This is the core of a small servo's case, 30,000 a year. Origin: case centre; heights from the servo's underside, in mm.
- Covers meet it at 6.5 and 20, outline 32.5 x 17. Four 1.6 screws pass at (±14.4, ±6.65).
- x = -7.7: bearing 4 x 8 x 2, inner ring fixed, underside 21.9. Below it, a potentiometer 9.5 square, 4.4 deep, top face 17.5; on that face stands a 4 mm bush, 1.4 high, and its 2 mm shaft rises to 27.
- The output's 40° lug (radius 4.2 to 6, underside 20.3) must stop 90° either side of -x, at 0.49 N m.
- x = 1.3: pin bush, 3 across, 18.8 to 20.2.
- x = 8.5: motor, 12 across, face 18.3 with a 4 mm nose 0.7 high, M1.6 screws at y = ±4.5, index hole 1.4 at x = 13. Its 3.5 pinion reaches 21.4 and meets a 12.0 wheel on x = 1.3. Above stands a fixed 1.49 pin, foot at 22.5; a gear's 6 mm hollow surrounds it up to 24.9, but the gear's pinion reaches down into the hollow to 24.75.
- The lead leaves at -x, on the lower seam.

One moulding in glass-filled nylon places the foot of every axis, so the gear centres there depend on one tool. Walls and deck are 1.2 mm.

The bearing's inner ring is pressed onto a 4.04 mm spigot, bored 2.3 mm for the potentiometer's shaft. Two stop ribs, 1.8 mm thick, run from the deck's rim into a collar round the spigot's foot and brace it.

Over the motor pinion stands a 5.6 mm hood, open toward the wheel. It fits inside the gear's hollow with 0.2 mm a side, and its solid top takes in 2.2 mm of the fixed pin.

Under the deck, a peg enters the motor's index hole, so the motor seats one way round only. Two snap hooks hold the potentiometer, and a fence with crush ribs stops it turning. The mould forms the barbs through windows in the deck, so it needs no slides. The lead's notch opens into the seam for the same reason.

The part in CadQuery (millimetres):

```python
"""Middle case."""

import math
import cadquery as cq

# module, count
MOTOR_TEETH, WHEEL_1_TEETH = (0.3, 9), (0.3, 39)
PINION_3_TEETH, OUTPUT_TEETH = (0.4, 11), (0.4, 34)


def centres(pinion, wheel):
    return pinion[0] * (pinion[1] + wheel[1]) / 2


OUTPUT_X = -7.7
CENTRE_X = OUTPUT_X + centres(PINION_3_TEETH, OUTPUT_TEETH)
MOTOR_X = CENTRE_X + centres(MOTOR_TEETH, WHEEL_1_TEETH)  # the end pin stands over the motor
TRAVEL = 90
CASE_L, CASE_W, CORNER_R = 32.5, 17, 1.3
DRAFT, COVER_DRAFT = 0.5, 1
LOW_SEAM, HIGH_SEAM, SEAM_BREAK = 6.5, 20, 0.15
WALL, COVER_WALL, INSIDE_R = 1.2, 1, 0.25
FIT = 0.05  # a side, between case parts
SCREW_X, SCREW_Y, POST_R, POST_BLEND = 14.4, 6.65, 1.75, 0.4
SCREW_CLEAR_D = 1.8
LEAD_IN = 0.3
EAR_Z = 25.2
SHOULDER_Z = 31
CEILING_Z = SHOULDER_Z - COVER_WALL
DECK_Z, DECK_T, RIM_T, RIM_H = HIGH_SEAM, 1.2, 0.8, 0.6
UNDER_DECK = DECK_Z - DECK_T
TONGUE_T, TONGUE_H = 0.55, 0.8
SPIGOT_FOOT_D, SPIGOT_BORE = 4.7, 2.3
HOOD_D, HOOD_NOSE_D, HOOD_BORE, HOOD_BACK, HOOD_ROOF_Z, HOOD_Z = 5.6, 3.3, 4, 0.9, 21.7, 24.7
STOP_T, STOP_H, STOP_COLLAR_D, STOP_BLEND = 1.8, 1.7, 5.6, 1.5
POCKET_PLAY, POCKET_T, POCKET_H, POCKET_Y = 0.15, 0.9, 9, 5
MOTOR_PAD_D, SCREW_PAD_D, BUSH_BOSS_D, BUSH_FLOOR_T, POT_BOSS_D = 6, 3.4, 4.8, 0.9, 6
MOTOR_PEG_D, MOTOR_PEG_L = 1.1, 1
HOOK_X, HOOK_W, HOOK_T, HOOK_TIP_T, HOOK_BARB, HOOK_NOSE, HOOK_PLAY, WINDOW_W = OUTPUT_X - 0.5, 2, 0.8, 0.6, 0.35, 1.2, 0.1, 1.2
FENCE_T, FENCE_W, FENCE_H, FENCE_GAP = 0.9, 8.4, 3.5, 0.25
FENCE_RIB_D, FENCE_RIB_Y, FENCE_RIB_TAPER = 0.9, 3.3, 4
LOWER_BEARING_BORE, LOWER_BEARING_W = 4, 2  # MR84: it bears 140 N at rest, and takes 137 in a stall on the stop
LOWER_PRESS = 0.04
MOTOR_Z = 18.3
MOTOR_D = 12
MOTOR_NOSE_D = 4
MOTOR_NOSE_H = 0.7
MOTOR_SCREW_Y = 4.5
MOTOR_INDEX_X = 4.5
POT_Z, POT_W, POT_H, POT_BUSH_D, POT_BUSH_H = 17.5, 9.5, 4.4, 4, 1.4
BARB_Z = POT_Z - POT_H - HOOK_PLAY
PIN_BORE = 1.5
PIN_PLAY = 0.01
PIN_D = PIN_BORE - PIN_PLAY  # the gears and the cover's bushes slip on
HOOD_PIN_BORE = PIN_D - 0.015
END_FLOAT, END_PIN_L = 0.2, 8.5  # the cover stays this far off the pins and gear stacks
BUSH_D = 3
BUSH_L = 1.4
BUSH_PROUD = 0.2
DECK_BUSH_Z = DECK_Z + BUSH_PROUD - BUSH_L
COVER_BUSH_Z = CEILING_Z - BUSH_PROUD
PIN_TOP = COVER_BUSH_Z + BUSH_L - END_FLOAT
OUTPUT_Z = 20.3
LUG_H, LUG_ANGLE = 1.6, 40  # its flat flanks meet the deck's stop ribs, with 37 MPa at stall
LOWER_BEARING_Z = OUTPUT_Z + LUG_H
GROMMET_NECK_W = 5.8
GROMMET_NECK_H = 3.2
GROMMET_R = 0.6
SCREW_SPOTS = [(i * SCREW_X, j * SCREW_Y) for i in (-1, 1) for j in (-1, 1)]


def lean(height, draft=DRAFT):
    return height * math.tan(math.radians(draft))


def level(z, x=0, y=0):
    return cq.Workplane("XY", origin=(x, y, z))


def drafted(foot, head, height, z, x=0):
    """A solid with sloping walls, from one sketch up to a narrower one."""
    return level(z, x).placeSketch(foot, head.moved(cq.Location((0, 0, height)))).loft(ruled=True)


def drafted_disc(z, x, d, height, angle=DRAFT, y=0):
    """A round with draft: it narrows away from z."""
    rise = abs(height)
    way = cq.Vector(0, 0, math.copysign(1, height))
    return cq.Workplane(obj=cq.Solid.makeCone(d / 2, d / 2 - lean(rise, angle), rise, cq.Vector(x, y, z), way))


def corners(radius):
    """The four corners, each bounded by an arc about its screw."""
    side = 4 * CORNER_R + 2 * radius
    return (
        cq.Sketch()
        .rarray(2 * (SCREW_X - radius) + side, 2 * (SCREW_Y - radius) + side, 2, 2)
        .rect(side, side)
        .reset()
        .vertices()
        .fillet(radius)
    )


def room(length, width, post_r, inset=0):
    """A rectangle that goes round the four corner posts."""
    return (
        cq.Sketch()
        .rect(length - 2 * inset, width - 2 * inset)
        .face(corners(post_r + inset), mode="s")
        .vertices("<X or >X or <Y or >Y")
        .fillet(POST_BLEND - inset)
    )


def turned(points, x=0, y=0):
    """(radius, z) points revolved about an upright axis."""
    return cq.Workplane("XZ", origin=(x, y, 0)).polyline(points).close().revolve(360, (0, 0, 0), (0, 1, 0))


def seat(x, mouth_z, depth, d, y=0, lead=LEAD_IN):
    """A moulded bore with a lead-in; a positive depth runs upward from the mouth."""
    way = math.copysign(1, depth)
    return turned([(0, mouth_z), (d / 2 + lead / 2, mouth_z), (d / 2, mouth_z + way * lead), (d / 2, mouth_z + depth), (0, mouth_z + depth)], x, y)


def lip(thickness, height):
    """The stepped lip of the lower seam, on the inner half of the four walls."""
    clear = POST_R + POST_BLEND + LEAD_IN
    ends = level(LOW_SEAM).rarray(CASE_L - 2 * WALL + thickness, 1, 2, 1).rect(thickness, 2 * (SCREW_Y - clear)).extrude(height)
    sides = level(LOW_SEAM).rarray(1, CASE_W - 2 * WALL + thickness, 1, 2).rect(2 * (SCREW_X - clear), thickness).extrude(height)
    return ends.union(sides)


def stops(end_y, inset=0):
    """The two stop ribs and their collar in plan, about the output's axis."""
    flank = math.radians(180 - TRAVEL - LUG_ANGLE / 2)
    end_y, collar_r = end_y - inset, STOP_COLLAR_D / 2 - inset
    near, far, run = inset / math.sin(flank), (STOP_T - inset) / math.sin(flank), end_y / math.tan(flank)
    ribs = [(far, 0), (run + far, end_y), (run + near, end_y), (near, 0), (run + near, -end_y), (run + far, -end_y), (far, 0)]
    return (
        cq.Sketch()
        .circle(collar_r)
        .push([(STOP_T + collar_r, 0)])  # the collar is open toward gear 1
        .rect(2 * collar_r, 2 * collar_r, mode="s")
        .reset()
        .polygon(ribs)
        .clean()
        .vertices("<Y or >Y")
        .fillet(LEAD_IN - inset)
        .reset()
        .vertices("<X")
        .fillet(STOP_BLEND + inset)
    )


def hook_windows():
    """The mould forms each barb of the potentiometer's hooks through a window in the deck."""
    inner = POT_W / 2 + FIT
    return (
        cq.Workplane("YZ", origin=(HOOK_X, 0, 0))
        .polyline([(inner, BARB_Z), (inner + lean(DECK_Z - BARB_Z), DECK_Z), (inner - WINDOW_W, DECK_Z), (inner - WINDOW_W + lean(DECK_Z - BARB_Z), BARB_Z)])
        .close()
        .extrude(HOOK_W / 2, both=True)
        .mirror("XZ", union=True)
    )


# over the motor pinion, open toward gear 1; it carries the end pin
hood_back = (
    cq.Workplane("XZ", origin=(MOTOR_X, 0, 0))
    .polyline([(-HOOD_D, DECK_Z), (-HOOD_BACK, DECK_Z), (-HOOD_BACK + lean(HOOD_Z - DECK_Z, COVER_DRAFT), HOOD_Z), (-HOOD_D, HOOD_Z)])
    .close()
    .extrude(HOOD_D, both=True)
)
hood = (
    drafted_disc(DECK_Z, MOTOR_X, HOOD_D, HOOD_Z - DECK_Z, COVER_DRAFT)
    .cut(hood_back)
    .union(drafted_disc(HOOD_ROOF_Z, MOTOR_X, HOOD_NOSE_D, HOOD_Z - HOOD_ROOF_Z, COVER_DRAFT))
)

# two snap arms under the deck hold the potentiometer
inner, rise, tip_z = POT_W / 2 + FIT, lean(UNDER_DECK - BARB_Z), BARB_Z - HOOK_NOSE
hooks = (
    cq.Workplane("YZ", origin=(HOOK_X, 0, 0))
    .polyline([(inner + rise, UNDER_DECK), (inner, BARB_Z), (inner - HOOK_BARB, BARB_Z), (inner - HOOK_BARB, BARB_Z - HOOK_NOSE / 4), (inner + FIT, tip_z),
               (inner + HOOK_TIP_T, tip_z), (inner + HOOK_T + rise, UNDER_DECK)])
    .close()
    .extrude(HOOK_W / 2, both=True)
    .mirror("XZ", union=True)
)

hollow_size = (CASE_L - 2 * WALL, CASE_W - 2 * WALL, POST_R)
hollow_h = UNDER_DECK - LOW_SEAM
hollow = (
    drafted(room(*hollow_size), room(*hollow_size, inset=lean(hollow_h)), hollow_h, LOW_SEAM)
    .faces(">Z")
    .edges()
    .fillet(INSIDE_R)
)

case = (
    level(LOW_SEAM)
    .placeSketch(cq.Sketch().rect(CASE_L, CASE_W).vertices().fillet(CORNER_R))
    .extrude(HIGH_SEAM - LOW_SEAM, taper=DRAFT)
    .faces("<Z or >Z")
    .edges()
    .chamfer(SEAM_BREAK)
)

# a rim round the deck stands into the top cover as its register
inset = lean(EAR_Z - HIGH_SEAM) + COVER_WALL + FIT
rim_size = (CASE_L - 2 * inset, CASE_W - 2 * inset, POST_R + FIT)
rim_inside = level(DECK_Z).placeSketch(room(CASE_L - 2 * (inset + RIM_T), CASE_W - 2 * (inset + RIM_T), POST_R + FIT + RIM_T)).extrude(RIM_H)
rim = (
    level(DECK_Z)
    .placeSketch(room(*rim_size))
    .extrude(RIM_H - LEAD_IN)
    .union(drafted(room(*rim_size), room(*rim_size, inset=LEAD_IN / 2), LEAD_IN, DECK_Z + RIM_H - LEAD_IN))
    .cut(rim_inside)
)
grommet_notch = (
    cq.Workplane("XY")
    .box(4 * WALL, GROMMET_NECK_W, GROMMET_NECK_H)
    .edges("|X")
    .fillet(GROMMET_R)
    .translate((-CASE_L / 2, 0, LOW_SEAM))
)
case = case.union(rim).cut(hollow).cut(lip(TONGUE_T + FIT, TONGUE_H + 2 * FIT)).cut(grommet_notch)

# on the deck: the spigot of the lower bearing, two stop ribs and the hood
spigot_r, spigot_top = (LOWER_BEARING_BORE + LOWER_PRESS) / 2, LOWER_BEARING_Z + LOWER_BEARING_W
spigot = turned([(0, DECK_Z), (SPIGOT_FOOT_D / 2, DECK_Z), (SPIGOT_FOOT_D / 2 - FIT, LOWER_BEARING_Z), (spigot_r, LOWER_BEARING_Z), (spigot_r, spigot_top - LEAD_IN),
                 (spigot_r - LEAD_IN / 2, spigot_top), (0, spigot_top)], OUTPUT_X)
# each rib's face is radial; it runs from the rim into a collar that braces the spigot
stop_end = (CASE_W - 2 * inset - RIM_T) / 2
stop_ribs = drafted(stops(stop_end), stops(stop_end, lean(STOP_H)), STOP_H, DECK_Z, OUTPUT_X)
case = case.union(spigot).union(stop_ribs).union(hood)

# under the deck: pads for the motor's face, the boss of the centre pin, the motor pocket and the potentiometer's seat
pad_h = MOTOR_Z - UNDER_DECK
case = (
    case.union(level(UNDER_DECK, MOTOR_X).circle(MOTOR_PAD_D / 2).extrude(pad_h))
    .union(level(UNDER_DECK, CENTRE_X).circle(BUSH_BOSS_D / 2).extrude(pad_h))
    .union(level(UNDER_DECK, MOTOR_X).slot2D(2 * MOTOR_SCREW_Y + SCREW_PAD_D, SCREW_PAD_D, 90).extrude(pad_h))
)
pocket_r = MOTOR_D / 2 + POCKET_PLAY
pocket_x = MOTOR_X - math.sqrt(pocket_r**2 - POCKET_Y**2)
boss_h = DECK_BUSH_Z - BUSH_FLOOR_T - MOTOR_Z
case = case.union(
    level(MOTOR_Z, CENTRE_X)
    .circle(BUSH_BOSS_D / 2)
    .extrude(boss_h)
    .cut(level(MOTOR_Z, MOTOR_X).circle(pocket_r + POCKET_T / 2).extrude(boss_h))
)

# a peg enters the motor's index hole, so that the motor seats one way round only
peg_r, peg_tip, peg_x = MOTOR_PEG_D / 2, MOTOR_Z - MOTOR_PEG_L, MOTOR_X + MOTOR_INDEX_X
case = case.union(turned([(0, UNDER_DECK), (peg_r + FIT, UNDER_DECK), (peg_r, peg_tip + LEAD_IN), (peg_r - LEAD_IN / 2, peg_tip), (0, peg_tip)], peg_x))

# the pocket is a wall across the case, bowed round the motor
pocket_wall_t = POCKET_T + lean(2 * POCKET_H)
pocket_bow = drafted_disc(UNDER_DECK, MOTOR_X, 2 * (pocket_r + POCKET_T + lean(POCKET_H)), -POCKET_H).cut(
    level(UNDER_DECK, pocket_x - POCKET_T / 2).box(CASE_L, CASE_W, CASE_L, centered=(False, True, True))
)
pocket = (
    level(UNDER_DECK, pocket_x - pocket_wall_t / 2)
    .rect(pocket_wall_t, CASE_W - WALL)
    .extrude(-POCKET_H, taper=DRAFT)
    .union(pocket_bow)
    .cut(drafted_disc(UNDER_DECK, MOTOR_X, 2 * pocket_r, -POCKET_H, -DRAFT))
)
case = case.union(pocket).union(drafted_disc(UNDER_DECK, OUTPUT_X, POT_BOSS_D, POT_Z - UNDER_DECK, COVER_DRAFT))

# a fence with two tapered crush ribs keeps the potentiometer's body from turning
fence_x = OUTPUT_X + POT_W / 2 + FENCE_GAP
fence = (
    level(UNDER_DECK, fence_x + FENCE_T / 2)
    .placeSketch(cq.Sketch().rect(FENCE_T, FENCE_W).vertices().fillet(LEAD_IN))
    .extrude(-FENCE_H, taper=DRAFT)
)
case = case.union(fence)
for side in (1, -1):
    case = case.union(drafted_disc(UNDER_DECK, fence_x, FENCE_RIB_D, -FENCE_H, FENCE_RIB_TAPER, side * FENCE_RIB_Y))
case = case.union(hooks).cut(hook_windows())

# bores
case = (
    case.cut(seat(OUTPUT_X, POT_Z, POT_BUSH_H + 2 * FIT, POT_BUSH_D + FIT))
    .cut(drafted_disc(POT_Z, OUTPUT_X, SPIGOT_BORE + 2 * lean(spigot_top - POT_Z), spigot_top - POT_Z))
    .cut(seat(CENTRE_X, DECK_Z, DECK_BUSH_Z - DECK_Z, BUSH_D))
    .cut(seat(MOTOR_X, MOTOR_Z, MOTOR_NOSE_H + 2 * FIT, MOTOR_NOSE_D + FIT))
    .cut(drafted_disc(MOTOR_Z, MOTOR_X, HOOD_BORE, HOOD_ROOF_Z - MOTOR_Z, COVER_DRAFT))
    .cut(seat(MOTOR_X, HOOD_Z, PIN_TOP - END_PIN_L - HOOD_Z, HOOD_PIN_BORE))
)
for side in (1, -1):
    case = case.cut(level(MOTOR_Z, MOTOR_X, side * MOTOR_SCREW_Y).circle(SCREW_CLEAR_D / 2).extrude(DECK_Z - MOTOR_Z))
waist = (LOW_SEAM + HIGH_SEAM) / 2  # two core pins meet here in each screw hole
mouth_r, waist_r = SCREW_CLEAR_D / 2 + lean(waist - LOW_SEAM) / 2, SCREW_CLEAR_D / 2 - lean(waist - LOW_SEAM) / 2
for x, y in SCREW_SPOTS:
    case = case.cut(turned([(0, LOW_SEAM), (mouth_r, LOW_SEAM), (waist_r, waist), (mouth_r, HIGH_SEAM), (0, HIGH_SEAM)], x, y))

result = case
```
